- Needed: the link between a mower's chassis and one trailing caster wheel; 200,000 a year.
- Datum: the upright swivel axis, and the ground.
- Swivel: two ball bearings of 8 mm bore in the chassis, with inner rings from 105 to 112 and from 124 to 131 mm high, and a loose sleeve between them.
- Wheel: 76 mm across and 30 wide, centred sideways on the swivel axis. Its axle is 38 high and 20 behind that axis. Its two bearings, also of 8 mm bore, lie 6 to 13 mm to each side of the middle.
- Load: 14 N standing, 70 N upward over roots. When the mower is lifted, spindle and wheel must stay on.
- Turns endlessly, in wet grass and fertiliser.

One rod can be swivel pin, arm and axle at once, so nothing needs welding. I use bright 304 rod, 7.938 mm across: it resists wet grass, and slips into the 8 mm bearings without machining.

- **Shape:** three bends of 12 mm radius lead it down from the swivel, past one side of the wheel at 28 mm from the middle, and back through the hub. The wheel can go on from its free end.
- **Strength:** the worst place is the upper bend beside the wheel, 30 mm off the load: 70 N x 30 mm / 49 mm³ = 43 MPa, about a fifth of the steel's yield strength.
- **Shoulders:** plain rod has none, so two 2 mm cross holes take pins, one under the lower swivel bearing, one beside the wheel's inner bearing.
- **Ends:** the rod runs 7 mm past the upper bearing and 5 past the wheel's outer one, room for push-on washers. Chamfers of 0.5 mm lead these on.

The part in FreeCAD (millimetres):

```python
"""Caster spindle."""

import FreeCAD as App
import Part
from FreeCAD import Vector
import math

CASTER_R = 38
CASTER_W = 30
TRAIL = 20
CASTER_BOSS_Z = 105
ROD_D, BEND_R, SPINDLE_SIDE, SPINDLE_CHAMFER = 7.938, 12, 28, 0.5  # 5/16 in stock rod, a slip fit in the bearings
SPINDLE = [(0, 0, 138), (0, 0, 93), (SPINDLE_SIDE, 7, 76), (SPINDLE_SIDE, TRAIL, CASTER_R), (-18, TRAIL, CASTER_R)]
CROSS_PIN = (2, 12)


def fillet_polyline(points, radius):
    """A wire through the points, its corners rounded to radius."""
    points = [Vector(*p) for p in points]
    edges = []
    start = points[0]
    for before, corner, after in zip(points, points[1:], points[2:]):
        u = (before - corner).normalize()
        v = (after - corner).normalize()
        half = u.getAngle(v) / 2
        setback = radius / math.tan(half)
        arc_start = corner + u * setback
        arc_end = corner + v * setback
        arc_mid = corner + (u + v).normalize() * (radius / math.sin(half) - radius)
        edges.append(Part.LineSegment(start, arc_start).toShape())
        edges.append(Part.Arc(arc_start, arc_mid, arc_end).toShape())
        start = arc_end
    edges.append(Part.LineSegment(start, points[-1]).toShape())
    return Part.Wire(edges)


def cross_holes():
    """The middle and the direction of each cross hole: under the swivel's lower bearing, and beside the wheel's inner one."""
    r = CROSS_PIN[0] / 2
    return [(Vector(0, 0, CASTER_BOSS_Z - r), Vector(1, 0, 0)), (Vector(CASTER_W / 2 - 2 + r, TRAIL, CASTER_R), Vector(0, 1, 0))]


path = fillet_polyline(SPINDLE, BEND_R)
profile = Part.Wire([Part.makeCircle(ROD_D / 2, Vector(*SPINDLE[0]), Vector(0, 0, 1))])
spindle = path.makePipeShell([profile], True, False)
ends = [f for f in spindle.Faces if isinstance(f.Surface, Part.Plane)]
spindle = spindle.makeChamfer(SPINDLE_CHAMFER, [e for f in ends for e in f.Edges])
for at, way in cross_holes():
    spindle = spindle.cut(Part.makeCylinder(CROSS_PIN[0] / 2, 2 * ROD_D, at - way * ROD_D, way))

result = spindle
Part.show(result)
```
